Owners strap a battery and payload on the flat upper plate of a quadcopter. The rear of the load needs a surface that grips it and keeps it off the screws.

Sizes are in mm from the craft's centre, y aft, and the same on both sides:

- The plate has a window from y = 42.5 to 79.5, up to 5.8 to each side of the centre line, which should stay open.
- Its outer edge lies 17 out at y = 50 and 13 out at y = 85.
- Screw heads 5.7 across and 1.65 high stand at (12.25, 38.5) and (10, 104).
- A notch for the battery leads begins at y = 95.
- The load weighs 28 N, and other pads share it.
- Outdoors; 10,000 a year.

Grip and a little give point to rubber, and a flat piece of one thickness can be die cut from sheet.

The sheet is 2 mm thick. The screw heads stand 1.65 mm high, so the battery rests 0.35 mm above them before the rubber is squeezed. Tight straps and a hard climb press more than the 28 N of weight. Even if they put 200 N on this pad alone, its area of about 840 mm² would see only 0.24 MPa. Rubber of 60 Shore A, with a modulus near 3 MPa, would then sink about 0.16 mm, less than half of that 0.35 mm.

The outline is a horseshoe. Its two legs run forward on either side of the window and its closed end lies behind it, which leaves the window open and still makes one piece to place.

The pad stays just inside the plate's edge, so that nothing catches and peels it. It starts nearly 4 mm behind the front screw heads and ends at y = 93.5 mm, short of the lead notch. All corners are rounded, so that they are slower to peel.

The part in CadQuery (millimetres):

```python
"""Rear pad."""

import cadquery as cq

PAD_T = 2
REAR_PAD = [(4.2, 80.5, 4), (8, 60, 4), (6, 53, 3), (7, 44.5, 1.5), (15.3, 45.5, 1.5), (15.5, 56, 20), (11.5, 89, 6), (4, 93.5, 6)]


def across(half):
    """A left half with its mirror image about x = 0."""
    return half + [(-x, y, r) for x, y, r in reversed(half) if x]


corners = across(REAR_PAD)
pad = cq.Workplane("XY").polyline([(x, y) for x, y, r in corners]).close().extrude(PAD_T)
for x, y, r in corners:
    pad = pad.edges(cq.selectors.NearestToPointSelector((x, y, PAD_T / 2))).fillet(r)

result = pad
```
